Please design the block that joins a walking aid's hip lever to its leg rod and lets the rod turn, so that the leg can move sideways.

Datum: the rod's axis, abreast of the lever's rear hole. The lever's flat face is parallel to that axis and 8.5 mm from it. The lever is 3 mm thick and 12 wide there, with reamed 6.0 mm holes at 0 and 16 mm forward; screws can come only from its far side. The 5 mm rod turns in two flanged plain bushes: seat 7 mm, 5 long overall, flange 11 × 1. The rod's shoulder and end washer will be set to suit your length.

In a crouch 14.5 N m crosses from rod to lever as bending, 14 of it about the lever's normal. It is worn outdoors, where sleeves and hands brush it. Yearly need: 20,000.

Sideways freedom is easy; the crouch moment sets the sizes. The block is 29 mm long, which puts the bush seats 25 mm apart between their middles, so 14.5 N m loads each with 580 N.

Toward the lever, two cast pegs 5.9 mm across fit the reamed holes. They take 14 / 0.016 = 875 N each; on the 14.8 mm² left round an M4 screw that is 59 MPa of shear. The pegs are 2.7 mm high, less than the lever's 3, so the screws clamp the lever and not the pegs. Each screw passes up through its peg and ends short of the rod.

Zinc die casting gives pegs, barrel and bore in one shot at 20,000 a year. Only the bush seats are reamed and the threads tapped. The barrel is R6.5, with 3 mm of wall round the bore and 2.5 under its shallow groove, and its flanks lean 2° down to the joint face. Edges are chamfered where sleeves brush past.

The part in CadQuery (millimetres):

```python
"""Knuckle."""

import math
import cadquery as cq

DRAFT = 1
KNUCKLE_R, KNUCKLE_FACE, KNUCKLE_END, KNUCKLE_PITCH, KNUCKLE_GROOVE = 6.5, 8.5, 6.5, 16, 0.5
KNUCKLE_SCREW, PEG_HOLE, PEG_PLAY, PEG_H = 4, 6, 0.1, 2.7  # M4, through two pegs that carry the torque in the lever's reamed holes
HINGE_BUSH = (5, 7, 5, 11)


def tan(angle):
    return math.tan(math.radians(angle))


KNUCKLE_REAR, KNUCKLE_FRONT = KNUCKLE_END, KNUCKLE_PITCH + KNUCKLE_END
PEGS = [(x, 0) for x in (0, KNUCKLE_PITCH)]


def knuckle_blank():
    """The knuckle as cast, without its holes: X runs forward along the rod, and the lever lies against -Z."""
    length, middle, r = KNUCKLE_REAR + KNUCKLE_FRONT, KNUCKLE_PITCH / 2, KNUCKLE_R
    foot = r - KNUCKLE_FACE * tan(2 * DRAFT)
    body = (
        cq.Workplane("YZ")
        .workplane(offset=-KNUCKLE_REAR)
        .moveTo(r, 0)
        .threePointArc((0, r), (-r, 0))
        .lineTo(-foot, -KNUCKLE_FACE)
        .lineTo(foot, -KNUCKLE_FACE)
        .close()
        .extrude(length)
        .edges("|X")
        .edges("<Z")
        .fillet(1)
        .faces("<X or >X")
        .edges()
        .chamfer(0.6)
    )
    # a shallow groove across the barrel's round half, away from the lever
    groove = (
        cq.Workplane("XY")
        .moveTo(middle - 4, r)
        .circle(KNUCKLE_GROOVE)
        .revolve(180, (0, 0, 0), (1, 0, 0))
    )
    pegs = (
        cq.Workplane("XY", origin=(0, 0, -KNUCKLE_FACE))
        .pushPoints(PEGS)
        .circle((PEG_HOLE - PEG_PLAY) / 2)
        .extrude(-PEG_H)
    )
    return body.cut(groove).union(pegs).faces("<Z").edges().chamfer(0.3)


bore = (
    cq.Workplane("YZ")
    .workplane(offset=-KNUCKLE_REAR)
    .circle(HINGE_BUSH[1] / 2)
    .extrude(KNUCKLE_REAR + KNUCKLE_FRONT)
)
screws = (
    cq.Workplane("XY")
    .pushPoints(PEGS)
    .circle(KNUCKLE_SCREW / 2)
    .extrude(-2 * KNUCKLE_FACE)
)

result = knuckle_blank().cut(bore).cut(screws)
```
